- Carries a six-axis arm's first joint on a plate; the arm must return to the same heading after service.
- Datum: plate surface, on the joint's axis.
- Plate: four M8 threads on a 132 circle, screwed from above; a 92 mm opening in the middle, open from below.
- Joint: its shoulder rests at 78 above the plate, about 105 across. Below it a 90 mm spigot goes down 11.5. The spigot's end has eight M5 threads and two 6 mm reamed holes, all on a 78 circle; the threads are evenly spaced, and the holes lie opposite each other, each midway between two threads.
- The joint is screwed on from below.
- A power cable and its plug rise through the middle, at least 50 clear.
- Load: 204 N m of tilting or twisting, 290 N of weight.
- Outdoors. 12 a year.

The foot is round and hollow, so I turn it from 6061 tube; seat, shoulder and base then share one axis.

- It flares from 118 mm at the top to 149 at the base, which holds the M8 circle. Pockets milled in the flare give the screw heads room over a 14 mm flange. Tilting loads an M8 with 204 / 0.132 = 1.5 kN at worst.
- A socket 90 wide and 12 deep takes the spigot. The end of the spigot stays 0.5 clear, so the shoulder seats.
- Below it an 11 mm web takes the eight M5. The hollow under the web is at least 92 wide, so heads and key pass up through the plate's opening.
- At 5 kN each the screws hold 8 x 5,000 x 0.15 x 0.048 = 288 N m against twisting.
- A round and a diamond pin, in reamed holes 8 deep, fix the heading. Opposite each other they would also let the joint go on turned by 180 degrees, and the arm would then swing to the wrong side. So they stand at 78.75 and 303.75 degrees, 45 away from opposite and each still midway between two screws, and the joint goes on one way only. The diamond pin's relief points at the round pin.
- The spigot in the brief has its second hole opposite the first, at 258.75 degrees. I ask the joint's designer to move it 45 degrees along the 78 circle, to 303.75 as seen from above; without that the joint doesn't go on this foot.
- A 60 mm bore passes cable and plug.

The part in CadQuery (millimetres):

```python
"""Arm foot. Eight M5 from below clamp the shoulder of J1's hub on its top with 40 kN: it would lift at 950 N m and slip at 290, and a dowel and a diamond pin stand in it besides."""

import math
import cadquery as cq

ARM_FOOT_D = 149
ARM_FOOT_PCD = 132
SHOULDER_HEIGHT = 152
# the screws that draw J1's hub down on the foot, and its pins: not opposite, so that it goes on one way only
BASE_PCD, BASE_N, BASE_START = 78, 8, 11.25
BASE_PIN_ANGLES = (78.75, 303.75)
BASE_FLANGE, BASE_BORE = 11, 60
LARGE_R, LARGE_OUT = 59, 74
LARGE_SOCKET_R, LARGE_SOCKET = 45, 12
LEAD_IN = 0.5
CLEAR = {5: 5.5, 8: 9}


def polar(r, angle):
    return r * math.cos(math.radians(angle)), r * math.sin(math.radians(angle))


ARM_FOOT_H = SHOULDER_HEIGHT - LARGE_OUT
BASE_TOP = ARM_FOOT_H - LARGE_SOCKET
BASE_UNDER = BASE_TOP - BASE_FLANGE

r, bore = ARM_FOOT_D / 2, BASE_BORE / 2

# the body, with the seat for the hub in its top
foot = (
    cq.Workplane("XZ")
    .polyline([
        (55, 0), (r, 0), (r, 12), (LARGE_R, 56), (LARGE_R, ARM_FOOT_H),
        (LARGE_SOCKET_R + LEAD_IN, ARM_FOOT_H), (LARGE_SOCKET_R, ARM_FOOT_H - LEAD_IN),
        (LARGE_SOCKET_R, BASE_TOP), (bore, BASE_TOP),
        (bore, BASE_UNDER), (46, BASE_UNDER), (55, BASE_UNDER - 9),
    ])
    .close()
    .revolve(360, (0, 0, 0), (0, 1, 0))
)

base_screws = (
    cq.Workplane("XY", origin=(0, 0, BASE_TOP))
    .polarArray(BASE_PCD / 2, BASE_START, 360, BASE_N)
    .circle(CLEAR[5] / 2)
    .extrude(-BASE_FLANGE)
)
base_pins = (
    cq.Workplane("XY", origin=(0, 0, BASE_TOP))
    .pushPoints([polar(BASE_PCD / 2, a) for a in BASE_PIN_ANGLES])
    .circle(6 / 2)
    .extrude(-8)
)
foot_screws = (
    cq.Workplane("XY")
    .polarArray(ARM_FOOT_PCD / 2, 45, 360, 4)
    .circle(CLEAR[8] / 2)
    .extrude(14)
)
# pockets for the screws' heads
pockets = (
    cq.Workplane("XY", origin=(0, 0, 14))
    .polarArray(ARM_FOOT_PCD / 2 + 10, 45, 360, 4)
    .slot2D(33.6, 13.6)
    .extrude(44)
)

result = foot.cut(base_screws).cut(base_pins).cut(foot_screws).cut(pockets)
```
